Background: a light rod with pivots 775 mm apart levels a robot's wrist, and each end turns on its own small bearings. The part wanted is the housing at the rod's end.

- Bearings: two 6804 side by side, each 20 × 32 × 7 mm, on an Ø20 pin.
- On one side the casting that holds the pin has its face 11 mm from the housing's middle. The other side is open to dust and needs a screwed cover.
- Tube: Ø18 × 3 mm, ending 21.5 mm from the pin's centre.
- Force 2.5 kN along the tube, push and pull.
- Bearings go in from the open side and must be changeable.
- Two for each robot, so 600 a year.

Two bearings are 14 mm wide and there are 11 mm to the neighbouring face, so I make the housing 20 mm wide. That leaves 1 mm of air on that side, enough for a part that only turns.

The bore takes both bearings from the open side. They stop against a 3 mm lip with an Ø28 opening, and 3 mm remain in front of them for the cover's spigot. Four M5 threads on a 41 mm circle hold the cover. They sit midway between the bore and the Ø50 rim, with 2 mm of steel on either side.

A socket of Ø18.1 is milled into the rim for the tube, leaving 5.5 mm of wall over the bearings. The joint is welded, hence S355, and the bearing seat is bored after welding, when it can no longer warp. The rest is plain turning from bar.

CAD program (CadQuery, mm):

```python
"""Top tie eye."""

import math
import cadquery as cq

PITCH = 0.8  # M5
LEAD_IN = 0.5
DRILL_POINT = 140
TIGHT = 0.012
B6804_OD = 32
TIE_CAP_PCD = 41
ROD_D = 18
ROD_SOCKET = 21.5  # from the eye's centre to the tube's end

BORE_R = 28 / 2
EYE_R = 50 / 2
TOP = 10
SEAT_R = (B6804_OD - TIGHT) / 2
SEAT_Z = TOP - 17

THREAD_D = 5
THREAD_DEPTH = 10
CORE_D = 4.2
CORE_DEPTH = THREAD_DEPTH + 3 * PITCH

# The turned eye, with its square outside corners chamfered
eye = (
    cq.Workplane("XZ")
    .polyline([
        (BORE_R, -TOP + LEAD_IN),
        (BORE_R + LEAD_IN, -TOP),
        (EYE_R - LEAD_IN, -TOP),
        (EYE_R, -TOP + LEAD_IN),
        (EYE_R, TOP - LEAD_IN),
        (EYE_R - LEAD_IN, TOP),
        (SEAT_R + LEAD_IN, TOP),
        (SEAT_R, TOP - LEAD_IN),
        (SEAT_R, SEAT_Z),
        (BORE_R + LEAD_IN, SEAT_Z),
        (BORE_R, SEAT_Z - LEAD_IN),
    ])
    .close()
    .revolve(360, (0, 0, 0), (0, 1, 0))
)

# Tube socket
socket = (
    cq.Workplane("YZ", origin=(ROD_SOCKET, 0, 0))
    .circle((ROD_D + 0.1) / 2)
    .extrude(10)
)

# Tapped holes for the tie cap
drill = (
    cq.Workplane("XZ")
    .polyline([
        (0, 1),
        (THREAD_D / 2, 1),
        (THREAD_D / 2, -THREAD_DEPTH),
        (CORE_D / 2, -THREAD_DEPTH),
        (CORE_D / 2, -CORE_DEPTH),
        (0, -CORE_DEPTH - CORE_D / 2 / math.tan(math.radians(DRILL_POINT / 2))),
    ])
    .close()
    .revolve(360, (0, 0, 0), (0, 1, 0))
    .val()
)
holes = (
    cq.Workplane("XY", origin=(0, 0, TOP))
    .polarArray(TIE_CAP_PCD / 2, 45, 360, 4)
    .eachpoint(lambda loc: drill.moved(loc), combine=True)
)

result = eye.cut(socket).cut(holes)
```
